Rain and dust must stay out of a zoom camera's housing while the camera looks through a glass pane, 55.6 mm across and 3 mm thick, that a wiper sweeps. The part needed is the housing's front. It closes a 96 mm square tube with 3 mm walls and 10 mm outer corners, drawn on by four M5 screws from behind at ±38/±38 mm from the lens axis. The lens is 40 mm across and ends 4 mm ahead of the tube.

The camera's carrier hangs on two M3 screws at ±12/−39. The wiper's motor, 12 mm across with an M8 nose 6 mm long, comes from inside at 26/−33. A rain hood is held by one M4 screw from above, 7 mm ahead of the tube. Needed: 120 a year.

So many seats on two faces call for milling, from 6061-T6 plate. The cap is 14 mm thick and has the tube's outline, so rain finds no ledge.

The pane lies in a 56 mm recess, 3.3 mm deep. A depth of 3 mm, the pane's own thickness, leaves no room for the silicone under it: on a bed of 0.3 mm the pane stands 0.3 mm proud, and the wiper meets a step. At 3.3 mm the pane ends flush with the face. Behind it a 44 mm opening clears the lens and leaves a 6 mm ledge for the pane's silicone.

A spigot 89.6 mm square and 3 mm high finds the tube. Round its root runs a groove, 2 mm wide and 1.15 mm deep. It squeezes a 1.5 mm O-ring by 23% once the cap lands on the tube, however hard the screws pull.

The M5 and M3 threads are blind from behind, so none opens to the rain. For the wiper, a 13 mm bore takes the motor and stops 6 mm short of the front, where the M8 thread holds its nose. This thread runs through to the rain, so the nose is set in thread locker, which seals it. The hood's M4 thread is 9 mm deep in the top edge.

The model, in OpenSCAD:

```openscad
// Zoom cap.

$fn = 96;
eps = 0.01;

GROOVE = [2, 1.15];  // width and depth for an O-ring's cord of 1.5: squeezed by a quarter, filled to 78%
PITCH = [[3, 0.5], [4, 0.7], [5, 0.8]];
CAMERA_SIZE = 96;
CAMERA_R = 10;
CAMERA_WALL = 3;
CAP_T = 14;
CAP_SPIGOT = 3;
SPIGOT_SIZE = CAMERA_SIZE - 2 * CAMERA_WALL - 0.4;
SPIGOT_R = CAMERA_R - CAMERA_WALL;
CAP_SEAL = [SPIGOT_SIZE + 2, SPIGOT_R + 1];  // round the spigot's root; the cap's rim lands on the tube outside this O-ring
TIE_SCREWS = [for (x = [-38, 38], y = [-38, 38]) [x, y]];
SLED_SCREWS = [[-12, -39], [12, -39]];
WIPER_AT = [26, -33];

module rounded_square(size, r) {
    offset(r) square(size - 2 * r, center = true);
}

// A hole from the origin along +z: flat-bottomed, or ending in a 118 degree point.
module drill(d, depth, point = false) {
    rotate_extrude()
        polygon([
            [0, -eps],
            [d / 2, -eps],
            [d / 2, depth],
            [0, depth + (point ? 0.3 * d : 0)]
        ]);
}

// Blind threads, drilled two pitches deeper.
module tap(m, depth) {
    pitch = lookup(m, PITCH);
    drill(m, depth);
    drill(m - pitch, depth + 2 * pitch, point = true);
}

// The face on the tube lies at z = 0, the outside toward +z; y is up.
module cap_blank() {
    difference() {
        linear_extrude(CAP_T)
            rounded_square(CAMERA_SIZE, CAMERA_R);

        // The spigot stands in this recess and forms the inner wall of the O-ring's groove.
        translate([0, 0, -eps])
            linear_extrude(GROOVE[1] + eps)
                rounded_square(CAP_SEAL[0] + GROOVE[0], CAP_SEAL[1] + GROOVE[0] / 2);

        translate([0, CAMERA_SIZE / 2, CAP_T / 2])
            rotate([90, 0, 0])
                tap(4, 9);
    }
    translate([0, 0, -CAP_SPIGOT])
        linear_extrude(CAP_SPIGOT + GROOVE[1] + eps)
            rounded_square(SPIGOT_SIZE, SPIGOT_R);
}

module front_cap(aperture) {
    difference() {
        cap_blank();

        translate([0, 0, -CAP_SPIGOT])
            drill(aperture, CAP_T + CAP_SPIGOT + eps);
        for (p = TIE_SCREWS)
            translate([p[0], p[1], -CAP_SPIGOT])
                tap(5, 11.5);
        for (p = SLED_SCREWS)
            translate([p[0], p[1], -CAP_SPIGOT])
                tap(3, 8);
    }
}

difference() {
    front_cap(44);

    // the pane, 3 thick, lies flush on 0.3 of silicone
    translate([0, 0, CAP_T])
        rotate([180, 0, 0])
            drill(56, 3.3);

    translate([WIPER_AT[0], WIPER_AT[1], CAP_T])
        rotate([180, 0, 0])
            drill(8, CAP_T);
    translate([WIPER_AT[0], WIPER_AT[1], -CAP_SPIGOT])
        drill(13, CAP_T + CAP_SPIGOT - 6);
}
```
